At the ends of both axes of a gantry loader, a block catches the moving part if the switches fail. It sits on a steel pad 55 x 50 x 10 mm, with four M8 threads on a 30 mm square about its middle, and on three of the four blocks in a machine the end face holds a rubber-like buffer, 44 mm in diameter, with an M8 stud 13 mm long; on the fourth, the end face itself is struck. The buffer must stay clear of the surface that the pad stands on, and the worst push along the pad is 7.2 kN, with the drive at its peak and the load's weight behind it. The yearly need is 160.

The push runs along the pad, so a solid block low on its seat is right. I saw it from S235 bar, 55 x 50 x 36 mm, to match the pad.

The buffer's axis lies 14 mm above the block's base, which is 24 mm above the surface under the pad. With a radius of 22 mm, the buffer clears that surface by 2 mm. A higher axis would only add tilt. The M8 thread is 16 mm deep for the 13 mm stud, and passes between the screw holes with 6.5 mm of metal on each side.

Four 9 mm holes take M8 screws, each with 1.8 kN of the push. Their counterbores, 14 wide and 10 deep, sink the heads. All four blocks carry the buffer's thread, so there is only one part to stock.

The model, in build123d:

```python
"""Stop block."""

from build123d import *

X, Y, Z = Vector(1, 0, 0), Vector(0, 1, 0), Vector(0, 0, 1)
CUT = Mode.SUBTRACT
UP = (Align.CENTER, Align.CENTER, Align.MIN)
PITCH = {4: 0.7, 5: 0.8, 6: 1, 8: 1.25, 10: 1.5, 12: 1.75, 16: 2}  # ISO 261 coarse threads
CLEAR = {4: 4.5, 5: 5.5, 6: 6.6, 8: 9, 10: 11, 12: 13.5, 16: 18}  # ISO 273 clearance holes
STOP_BLOCK = (55, 50, 36)
STOP_HOLES = 30
STOP_SINK = (14, 10)
BUFFER_Z = 14


def at(origin, z=Z, x=None):
    """A place with its z and x directions."""
    return Location(Plane(origin, x_dir=x or (Y if abs(Vector(z).X) > 0.9 else X), z_dir=z))


def boss(points, way, d, length, mode=Mode.ADD):
    with Locations(*[at(p, way) for p in points]):
        Cylinder(d / 2, length, align=UP, mode=mode)


def drill(points, way, d, depth):
    boss(points, way, d, depth, CUT)


def drill_blind(points, way, d, depth):
    """A hole that ends in the drill's point."""
    drill(points, way, d, depth)
    with Locations(*[at(Vector(p) + way * depth, way) for p in points]):
        Cone(d / 2, 0, 0.3 * d, align=UP, mode=CUT)


def tap_blind(points, way, d, depth):
    """A blind thread; its tap drill goes three pitches deeper."""
    drill(points, way, d, depth)
    drill_blind(points, way, round(d - PITCH[d], 1), depth + 3 * PITCH[d])


with BuildPart() as stop:
    Box(*STOP_BLOCK, align=UP)
    with Locations((0, 0, STOP_BLOCK[2])), GridLocations(STOP_HOLES, STOP_HOLES, 2, 2):
        CounterBoreHole(CLEAR[8] / 2, STOP_SINK[0] / 2, STOP_SINK[1])
    tap_blind([(STOP_BLOCK[0] / 2, 0, BUFFER_Z)], -X, 8, 16)

result = stop.part
```
